- 200,000 a year, for the second shaft of a steering servo's gear train.
- Turns freely on a fixed steel pin, 0.8 mm, between a deck (the datum, height 0) and a cover face at 2.24 mm.
- Driven at 3.56:1 by a 9-tooth pinion, module 0.15, 20°, shift +0.45, 3.06 mm away, teeth from 1.15 to 2.35 mm. Below them that pinion has a hub 2.2 mm across.
- Drives, at 4.5:1, a 45-tooth wheel, module 0.15, 20°, shift -0.5, on the opposite side 4.11 mm away, teeth from 0.25 to 1.15 mm.
- On top of that wheel turns a pinion 3.11 mm across; stay clear of it.
- About 5,900 rpm and 1.6 mN m at most, greased, in dry indoor air or damp.

The driven wheel lies low and the driving pinion's teeth lie high, so this gear hangs its wheel above its own pinion. The wheel has 32 teeth and is 0.8 mm thick. At 4.97 mm across it passes the neighbouring pinion by 0.07 mm, and it keeps 0.25 mm over the wheel below.

The pinion has ten teeth. Its shift of 0.5 and roots 1.4 modules deep leave a rim of 0.2 mm over the 0.82 mm bore, enough for 1.6 mN m. Its free end is chamfered by 0.15 mm to slide into mesh.

The whole gear is 2.16 mm high, which leaves 0.04 mm of play at each end. I mould it in acetal, which runs greased on steel and hardly changes size in damp air. Three gates sit in dimples 0.3 mm deep in the wheel's flat face, so their pips can't rub on the cover.

CAD program (CadQuery, mm):

```python
"""Gear 1, drawn upside down: z starts at the wheel's flat face, 2.2 mm above the deck, and runs down toward the deck.

The heights from UNDER_DECK to GEAR_1_TOP count upward from the base of the servo's case."""

import cadquery as cq
from math import acos, cos, hypot, pi, radians, sin, tan

LEAD_IN = 0.15  # at the pinion's free end
CHAMFER = 0.1  # at the bore's mouth, in the wheel's flat face


class Form:
    def __init__(self, angle, addendum, dedenda, backlash):
        self.angle = angle  # pressure angle
        self.addendum = addendum  # of the pinion, in modules; the wheel's is 1
        self.dedenda = dedenda  # of pinion and wheel, in modules
        self.backlash = backlash


class Mesh:
    def __init__(self, module, pinion, wheel, shifts, face, form):
        self.module = module
        self.pinion = pinion
        self.wheel = wheel
        self.shifts = shifts  # of pinion and wheel, in modules
        self.face = face  # width of the wheel
        self.form = form

    @property
    def pinion_tip_r(self):
        return self.module * (self.pinion / 2 + self.form.addendum + self.shifts[0])

    @property
    def gate_r(self):
        return 0.3 * self.module * self.wheel


FAST = Form(20, 0.9, (1.4, 1.25), 0.03)  # the short addendum keeps a land on the shifted teeth; the pinions' deep roots clear the wheels' tips in a dry case
MESH_1 = Mesh(0.15, 9, 32, (0.45, -0.45), 0.8, FAST)  # motor to gear 1
MESH_2 = Mesh(0.15, 10, 45, (0.5, -0.5), 0.9, FAST)  # gear 1 to gear 2
HUB_PLAY = 0.04  # at each end of the gear, which so floats 0.08
WHEEL_GAP = 0.25  # between wheels that pass over each other; their float takes 0.16 of it at most
BORE_PLAY = 0.02  # of the gears on their shafts
GATE_DIMPLE_D, GATE_DIMPLE_H, GATES = 0.9, 0.3, 3  # the gates' pips stay below a wheel's face
UNDER_DECK = 10.9
DECK_T = 1
DECK_Z = UNDER_DECK + DECK_T
GEAR_1_Z = DECK_Z + HUB_PLAY
GEAR_2_Z = DECK_Z + WHEEL_GAP
GEAR_3_Z = GEAR_2_Z + MESH_2.face + WHEEL_GAP
GEAR_1_TOP = GEAR_3_Z + MESH_1.face
PIN_1_D = 0.8


def polar(radius, angle):
    return radius * cos(angle), radius * sin(angle)


def involute_teeth(mesh, count, shift, addendum, dedendum, first):
    """Spur teeth with full round roots, which run into the flanks without a corner; the middle of one tooth lies at the angle first."""
    module, form = mesh.module, mesh.form
    pressure = radians(form.angle)
    pitch_r = module * count / 2
    base_r = pitch_r * cos(pressure)
    tip_r = pitch_r + module * (addendum + shift)
    root_r = pitch_r - module * (dedendum - shift)
    half_at_base = (pi / 2 + 2 * shift * tan(pressure) - form.backlash / module / 2) / count + tan(pressure) - pressure
    round_r = module / 2
    for _ in range(10):  # the round that touches the root circle and both flanks
        slope = acos(min(1, base_r / (root_r + round_r)))
        round_r = base_r * (pi / count - half_at_base + tan(slope) - slope)
    start_r = hypot(base_r, max(0, base_r * tan(slope) - round_r))
    radii = [start_r + (tip_r - start_r) * (k / 4) ** 1.5 for k in range(5)]
    flank = [(r, half_at_base - tan(acos(base_r / r)) + acos(base_r / r)) for r in radii]
    step = 2 * pi / count
    teeth = cq.Workplane("XY")
    for k in range(count):
        middle = radians(first) + k * step
        rising = [polar(r, middle - half) for r, half in flank]
        falling = [polar(r, middle + half) for r, half in reversed(flank)]
        teeth = (
            teeth.spline(rising)
            .threePointArc(polar(tip_r, middle), falling[0])
            .spline(falling)
            .threePointArc(polar(root_r, middle + step / 2), polar(start_r, middle + step - flank[0][1]))
        )
    return teeth.close()


def pinion_teeth(mesh, toward):
    """A tooth points at the wheel that it drives."""
    return involute_teeth(mesh, mesh.pinion, mesh.shifts[0], mesh.form.addendum, mesh.form.dedenda[0], toward)


def wheel_teeth(mesh, toward):
    """A gap points at the pinion that drives it."""
    return involute_teeth(mesh, mesh.wheel, mesh.shifts[1], 1, mesh.form.dedenda[1], toward + 180 / mesh.wheel)


def bore(diameter, floor, lead_in):
    """A round hole on the z axis from its chamfered mouth at z = 0 to its floor."""
    return (
        cq.Workplane("XZ")
        .polyline([(0, 0), (diameter / 2 + lead_in, 0), (diameter / 2, lead_in), (diameter / 2, floor), (0, floor)])
        .close()
        .revolve(360, (0, 0, 0), (0, 1, 0))
    )


def pinion(mesh, toward, foot, top):
    """Pinion teeth from foot to top, chamfered at the end that slides into mesh."""
    end_r = mesh.pinion_tip_r - LEAD_IN
    cone = (
        cq.Workplane("XZ")
        .polyline([(0, 0), (end_r + top, 0), (end_r, top), (0, top)])
        .close()
        .revolve(360, (0, 0, 0), (0, 1, 0))
    )
    return pinion_teeth(mesh, toward).extrude(top - foot).translate((0, 0, foot)).intersect(cone)


def gate_dimples(mesh):
    return (
        cq.Workplane("XY")
        .polarArray(mesh.gate_r, 0, 360, GATES)
        .circle(GATE_DIMPLE_D / 2)
        .extrude(GATE_DIMPLE_H)
    )


driven = MESH_1
driving = MESH_2
height = GEAR_1_TOP - GEAR_1_Z
shaft = PIN_1_D
wheel_toward = 0
pinion_toward = 180

result = (
    wheel_teeth(driven, wheel_toward)
    .extrude(driven.face)
    .union(pinion(driving, pinion_toward, driven.face, height))
    .cut(bore(shaft + BORE_PLAY, height, CHAMFER))
    .cut(gate_dimples(driven))
)
```
